Two steel antenna tapes, each 12.5 mm wide, fold over the top edge of a satellite's side and must not wander sideways during launch. The guide that keeps them in place lies flat on the side panel; from the side's centre line and the rails' lower ends, the tapes are centred at ±32 mm with their undersides at heights of 224.8 to 225.5, and a 2.2 mm boom crosses at -17.5 with its centre at 222.3 to 222.8. Tapes and boom later lift away upward and outward, so nothing may hook them, and the guide must not conduct. M2.5 threads are at ±38.5, height 214; live solar conductors reach 211.75 within 24.5 of the centre; the rails are 83 apart and end at 227. Four guides are needed a year.

Open notches hold the tapes sideways and let them leave freely, which closed loops would not. A flat plate is enough, routed from 1 mm phenolic laminate taped to the table. Laminate insulates, so it does not disturb the antennas.

Each notch is 14.1 wide and gives its tape 0.8 of play on either side, less at the rounded corners of its floor. The floor is at 224.5, just below the tape, and the walls rise to 226.5, half a millimetre under the rail ends.

The boom has its own slot, 3.5 wide and open at the top. Its floor at 220 stays clear of the tube, so the boom never rests on the guide.

Between the screws the lower edge is raised to 212.3, which clears the live conductors by 0.55. Only two ears at the ends reach down to 210.5, to put enough material round the screw holes. At 82.6 wide, the plate fits between the rails with 0.2 a side.

The model, in CadQuery:

```python
"""Tape guide."""

import cadquery as cq

LEVELS = (13, 102.5, 124.5, 214)  # heights of the panel screws; the guide uses the last
FRONT_U, SIDE_U = 30.5, 38.5  # the ears' inner edges, and the guide's screws
PANEL_W = 82.6
GUIDE_T, GUIDE_LOW, GUIDE_EAR_LOW, GUIDE_TOP, GUIDE_NOTCH, GUIDE_SLOT = 1, 212.3, 210.5, 226.5, 224.5, (3.5, 220)
BOOM_U = -17.5
TAPE_W = 12.5
TAPE_U = 32
CLEAR = {1.6: 1.8, 2: 2.2, 2.5: 2.7, 3: 3.2, 4: 4.3}


def span(x0, x1, y0, y1, radius):
    """A rounded rectangle between limits, as thick as the guide."""
    return (
        cq.Workplane("XY")
        .center((x0 + x1) / 2, (y0 + y1) / 2)
        .rect(x1 - x0, y1 - y0)
        .extrude(GUIDE_T)
        .edges("|Z")
        .fillet(radius)
    )


def make_tape_guide():
    """Two notches keep the long tapes in place; the slot passes the boom."""
    guide = span(-PANEL_W / 2, PANEL_W / 2, GUIDE_EAR_LOW, GUIDE_TOP, 0.5)
    guide = guide.cut(span(-FRONT_U, FRONT_U, 0, GUIDE_LOW, 1.3))
    for u in (-TAPE_U, TAPE_U):
        guide = guide.cut(span(u - TAPE_W / 2 - 0.8, u + TAPE_W / 2 + 0.8, GUIDE_NOTCH, GUIDE_TOP + 5, 1.3))
    guide = guide.cut(span(BOOM_U - GUIDE_SLOT[0] / 2, BOOM_U + GUIDE_SLOT[0] / 2, GUIDE_SLOT[1], GUIDE_TOP + 5, 1.3))
    return (
        guide.faces(">Z")
        .workplane(origin=(0, 0, 0))
        .pushPoints([(-SIDE_U, LEVELS[3]), (SIDE_U, LEVELS[3])])
        .hole(CLEAR[2.5])
    )


result = make_tape_guide()
```
